- One of the two side arms that carry a clear hood on a laboratory instrument; this one is on the left.
- Datum: hinge axis, distances forward and down, in mm.
- Hinge: a plastic bush, 19.08 outside and 5.8 long, is pressed in. A felt washer of 34 diameter rubs on the inner face, and a 250 N spring washer presses on the outer one.
- Hood: two M3 screws come from inside at (78, 11.4) and (150, 24.0), and stand 3.2 proud of the inner face. The outer face is in plain view.
- The lever lies in a recess that follows an arc of 2,670 radius through the hinge and both screws. The recess's lower edge is 19.5 below that arc; above, it is open. Its front end crosses the arc 169 forward of the hinge, its top leaning forward by 13 degrees, and has an R5 lower corner.
- Hood and levers weigh about 1.3 kg; a hand lifts with up to 20 N, 240 from the hinge.
- Indoor use, wiped with disinfectant. 800 a year.

Strength hardly matters here: 20 N at 240 mm is 4.8 N m, about 4 MPa beside the hinge hole. Screws and looks set the thickness.

The M3 threads must not show outside. They are 4.4 deep, the drill goes 0.8 further, and 0.8 of metal is left, which makes 6 mm. The drill must be flat-ended: the point of a common 2.5 mm drill would reach 0.75 deeper and leave only 0.05. S235 of that thickness is laser cut to outline; the mill then makes the bush's bore and the blind holes. Black powder coat covers the rest.

The band is 37 wide and follows the recess's arc, 1 mm clear of its lower edge. Round the hinge it ends in a radius of 18.6, so it covers the whole 34 mm felt washer. The 19 bore holds the bush with 0.08 of interference. The front end is slanted by 13 degrees like the recess's, 1 mm clear of it, with R4 on the lower corner; the upper one is square. The blind holes are on one face only, so the lever is handed.

The part in build123d (millimetres):

```python
"""Left lever. The origin is on the hinge axis, in the inner face; x runs forward, y up and z outward."""

import math
from build123d import *

DEPTH = 461
HEIGHT = 266
CORNER_T = 6
FRONT = -168
BACK = FRONT + DEPTH - 2 * CORNER_T
ROOF = ThreePointArc((FRONT, 206), (0, 237.5), (BACK, HEIGHT))  # roof and hood share this arc, in the instrument's own y, to the rear, and z, up
PITCH = {3: 0.5, 4: 0.7, 5: 0.8, 6: 1, 8: 1.25, 12: 1.75}
HINGE_Y, HINGE_DROP = 65, 20.5
LEVER_W = 37
LEVER_T = 6
LEVER_END_Y, LEVER_END_SLANT, LEVER_END_R = -103, 13, 4
LEVER_SCREW_Y, LEVER_TAP = (-13, -85), 4.4
BUSH_D = 19
ON_FLOOR = (Align.CENTER, Align.CENTER, Align.MIN)


def roof_z(y, drop=0):
    """Height of the roof's arc, or of one that lies drop inside it."""
    return ROOF.arc_center.Y + math.sqrt((ROOF.radius - drop) ** 2 - (y - ROOF.arc_center.X) ** 2)


HINGE_Z = roof_z(HINGE_Y, HINGE_DROP)
LEVER_SCREWS = [(y, roof_z(y, HINGE_DROP)) for y in LEVER_SCREW_Y]


def lever_band(grown, back):
    """The side view of a lever from the instrument's y = back to its slanted front end, grown all round."""
    low = HINGE_DROP + LEVER_W / 2 + grown
    end = Plane.XY.shift_origin((LEVER_END_Y, roof_z(LEVER_END_Y, HINGE_DROP), 0)).rotated((0, 0, LEVER_END_SLANT))
    high, y0 = (HINGE_DROP - LEVER_W / 2 if not grown else -10), LEVER_END_Y - 30
    with BuildSketch() as band:
        with BuildLine():
            upper = ThreePointArc(*[(y, roof_z(y, high)) for y in (y0, 0.3 * y0, back)])
            lower = ThreePointArc(*[(y, roof_z(y, low)) for y in (y0, 0.3 * y0, back)])
            Line(upper @ 0, lower @ 0)
            Line(upper @ 1, lower @ 1)
        make_face()
        with Locations(end.location * Pos(-grown, 0)):
            Rectangle(100, 200, align=(Align.MAX, Align.CENTER), mode=Mode.SUBTRACT)
        fillet(band.vertices().sort_by(Axis.Y)[0], LEVER_END_R + grown)
    return band.sketch


def lever_outline():
    """The right lever's outline about the hinge: x runs to the rear, y up."""
    with BuildSketch() as outline:
        add(lever_band(0, HINGE_Y).moved(Pos(-HINGE_Y, -HINGE_Z)))
        Circle(LEVER_W / 2 + 0.1)
    return outline.sketch


LEVER_HOLES = [(y - HINGE_Y, z - HINGE_Z) for y, z in LEVER_SCREWS]


def make_right_lever():
    """z = 0 is the face toward the hood."""
    with BuildPart() as lever:
        extrude(lever_outline(), amount=LEVER_T, dir=(0, 0, 1))
        Cylinder(BUSH_D / 2, LEVER_T, align=ON_FLOOR, mode=Mode.SUBTRACT)
        with Locations(*LEVER_HOLES):
            Cylinder(3 / 2, LEVER_TAP, align=ON_FLOOR, mode=Mode.SUBTRACT)
            Cylinder((3 - PITCH[3]) / 2, LEVER_TAP + 0.8, align=ON_FLOOR, mode=Mode.SUBTRACT)
    return lever.part


with BuildPart() as lever:
    add(mirror(make_right_lever(), Plane.YZ, mode=Mode.PRIVATE))

result = lever.part
```
